House a zoom camera that tilts 90 degrees each way in a fork. Datum: the tilt axis is x, and z points out of the window.

- Fork: 51 between its cheeks; its throat lies 37 behind the axis at every tilt.
- Pivots: 15 across, in to x ±21. Two M2 screws at y ±4.6 hold each, and its coned end squeezes a 13 x 1 O-ring into the corner of its seat. The left one, at +x, drives with up to 1.8 N m through two 2 x 6 dowels at z ±4.6, which stand half in the housing. Leads enter through the right one by a 9.4 x 5.4 way.
- Camera block: 30 x 34 x 50, its case's front at z 31, cushioned behind by 4 mm foam pressed to 3.
- Front: a 7 mm bezel from z 35, with LED lenses at x ±16.4, y ±17 and two 4 mm lasers at y ±26.5 that reach back to z 33.
- An LED board, 1.6 thick, sits at z 31. A plug, 2.9 x 6 x 6.3 with its socket, is on its back at x -17.5.

It holds gas at 0.5 bar in sewage. 120 a year.

The throat sets the outside: a ball of radius 35 behind the tilt axis clears it by 2 at any angle. It runs into a 70 mm cylinder up to z 35. This is turned from 6061; two flats then make it 50 wide, 0.5 clear of each cheek.

A pocket, 30.4 x 34.4 and 57 deep, takes the block and the pressed foam. Round it a recess 4 deep holds the LED board and clears the lasers. A deeper hollow, 8.4 x 14, takes the board's plug, and a 6 mm way leads its wires back to the right pivot.

Each side has a 15 mm seat, 4 deep, with 5.8 left to the pocket. The left one has two dowel holes for the torque; the right one opens into the lead's slot.

The bezel's 1 mm O-ring runs round the recess. The bezel's four M2 threads lie outside it, so they can't leak.

The part in FreeCAD (millimetres):

```python
"""Camera housing. Its origin is on the tilt axis; z looks forward."""

import FreeCAD as App
import Part
from FreeCAD import Vector

PITCH = {2: 0.4, 2.5: 0.45, 3: 0.5, 4: 0.7, 5: 0.8, 6: 1, 8: 1, 10: 1.5, 12: 1.5, 16: 1.5}  # M8, M12 and M16 are fine
LEAD_IN = 0.5
SLIDE = 0.03  # play of a dowel in its hole
GROOVE = {1: (1.6, 0.75), 1.5: (2, 1.15), 2: (2.7, 1.5), 3: (3.8, 2.1)}  # O-ring cord: width, depth
TILT_BEARING = (15, 24, 5)
CAMERA_D = 70
CAMERA_W = 50
CAMERA_FRONT = 35
LED_AT, LASER_AT, HEAD_SCREW_AT, LED_SCREW_AT = (16.4, 17), 26.5, (14, 29), (8, 20)
LED_RECESS = 4
ZOOM, ZOOM_POCKET = (30, 34, 50), 57
TRUNNION_IN = 21
TRUNNION_SLOT = (9.4, 5.4)
TRUNNION_SCREW_R = 4.6
TILT_DOWEL = (2, 6)
LED_WAY = (-16, 0)
LED_WAY_D = 6
LED_PLUG_ROOM = (8.4, 14, 10)  # round the lead's way, for a JST SH socket and plug of 2.9 x 6 x 6.3
SIDES = (1, -1)


def four(x, y):
    return [(x, y), (-x, y), (-x, -y), (x, -y)]


def mirrored(half):
    """A whole outline from its +x half."""
    return [*half, *((-p[0], *p[1:]) for p in reversed(half) if p[0])]


def racetrack(centres, radius, z):
    """The outline that runs at one radius round some centres."""
    points = [Vector(x, y, z) for x, y in centres]
    return Part.Face(Part.makePolygon(points + points[:1])).makeOffset2D(radius)


def seal_groove(centres, radius, cord, z):
    width, depth = GROOVE[cord]
    down = Vector(0, 0, -depth)
    outer = racetrack(centres, radius + width / 2, z).extrude(down)
    return outer.cut(racetrack(centres, radius - width / 2, z).extrude(down))


def rounded_pocket(width, height, radius, depth):
    box = Part.makeBox(width, height, depth, Vector(-width / 2, -height / 2, -depth))
    return box.makeFillet(radius, [e for e in box.Edges if e.BoundBox.ZLength > depth / 2])


def hole(d, depth):
    return Part.makeCylinder(d / 2, depth, Vector(0, 0, -depth))


def seat(d, depth):
    lead_in = Part.makeCone(d / 2, d / 2 + LEAD_IN, LEAD_IN, Vector(0, 0, -LEAD_IN))
    return hole(d, depth).fuse(lead_in)


def tapped(d, depth):
    return hole(d, depth).fuse(hole(d - PITCH[d], depth + 2 * PITCH[d]))


def at_height(z, points):
    return [App.Placement(Vector(x, y, z), App.Rotation()) for x, y in points]


def placed(shape, places):
    """A copy of the shape at each of the places."""
    return [shape.transformed(place.toMatrix()) for place in places]


LED_CENTRES = mirrored([(0, -LASER_AT), (LED_AT[0], -LED_AT[1]), LED_AT, (0, LASER_AT)])
BEZEL_SEAL = (LED_CENTRES, 6, 1)
LED_SCREWS = four(*LED_SCREW_AT)[::2]
TRUNNION_SCREWS = [(0, s * TRUNNION_SCREW_R) for s in SIDES]
TILT_DOWELS = [(s * TRUNNION_SCREW_R, 0) for s in SIDES]

r = CAMERA_D / 2
part = Part.makeSphere(r, Vector(0, 0, 0), Vector(0, 0, 1), -90, 0, 360)
part = part.fuse(Part.makeCylinder(r, CAMERA_FRONT)).removeSplitter()
part = part.common(Part.makeBox(CAMERA_W, 2 * CAMERA_D, 2 * CAMERA_D, Vector(-CAMERA_W / 2, -CAMERA_D, -CAMERA_D)))

part = part.cut(racetrack(LED_CENTRES, 4.2, CAMERA_FRONT).extrude(Vector(0, 0, -LED_RECESS)))
zoom_pocket = rounded_pocket(ZOOM[0] + 0.4, ZOOM[1] + 0.4, 6.5, ZOOM_POCKET)
part = part.cut(zoom_pocket.translated(Vector(0, 0, CAMERA_FRONT)))

led_way = Vector(*LED_WAY, CAMERA_FRONT - LED_RECESS)
part = part.cut(hole(LED_WAY_D, ZOOM_POCKET - LED_RECESS).translated(led_way))
part = part.cut(rounded_pocket(*LED_PLUG_ROOM[:2], 3.2, LED_PLUG_ROOM[2]).translated(led_way))

part = part.cut(seal_groove(*BEZEL_SEAL, CAMERA_FRONT))
part = part.cut(placed(tapped(2, 6), at_height(CAMERA_FRONT, four(*HEAD_SCREW_AT))))
part = part.cut(placed(tapped(2, 4.5), at_height(CAMERA_FRONT - LED_RECESS, LED_SCREWS)))

for s in SIDES:
    side = App.Placement(Vector(0, 0, 0), App.Rotation(Vector(0, 1, 0), s * 90))
    bearing_places = [side * place for place in at_height(CAMERA_W / 2, [(0, 0)])]
    part = part.cut(placed(seat(TILT_BEARING[0], CAMERA_W / 2 - TRUNNION_IN), bearing_places))
    screw_places = [side * place for place in at_height(TRUNNION_IN, TRUNNION_SCREWS)]
    part = part.cut(placed(hole(2, TRUNNION_IN - ZOOM[0] / 2), screw_places))

side = App.Placement(Vector(0, 0, 0), App.Rotation(Vector(0, 1, 0), 90))
dowel_places = [side * place for place in at_height(TRUNNION_IN, TILT_DOWELS)]
part = part.cut(placed(hole(TILT_DOWEL[0] + SLIDE, TILT_DOWEL[1] / 2 + 0.5), dowel_places))

w = TRUNNION_SLOT[1] / 2
h = TRUNNION_SLOT[0] / 2 - w
slot = Part.Wire([
    Part.LineSegment(Vector(0, w, -h), Vector(0, w, h)).toShape(),
    Part.Arc(Vector(0, w, h), Vector(0, 0, h + w), Vector(0, -w, h)).toShape(),
    Part.LineSegment(Vector(0, -w, h), Vector(0, -w, -h)).toShape(),
    Part.Arc(Vector(0, -w, -h), Vector(0, 0, -h - w), Vector(0, w, -h)).toShape(),
])
part = part.cut(Part.Face(slot).extrude(Vector(-CAMERA_W, 0, 0)))

result = part.removeSplitter()
Part.show(result)
```
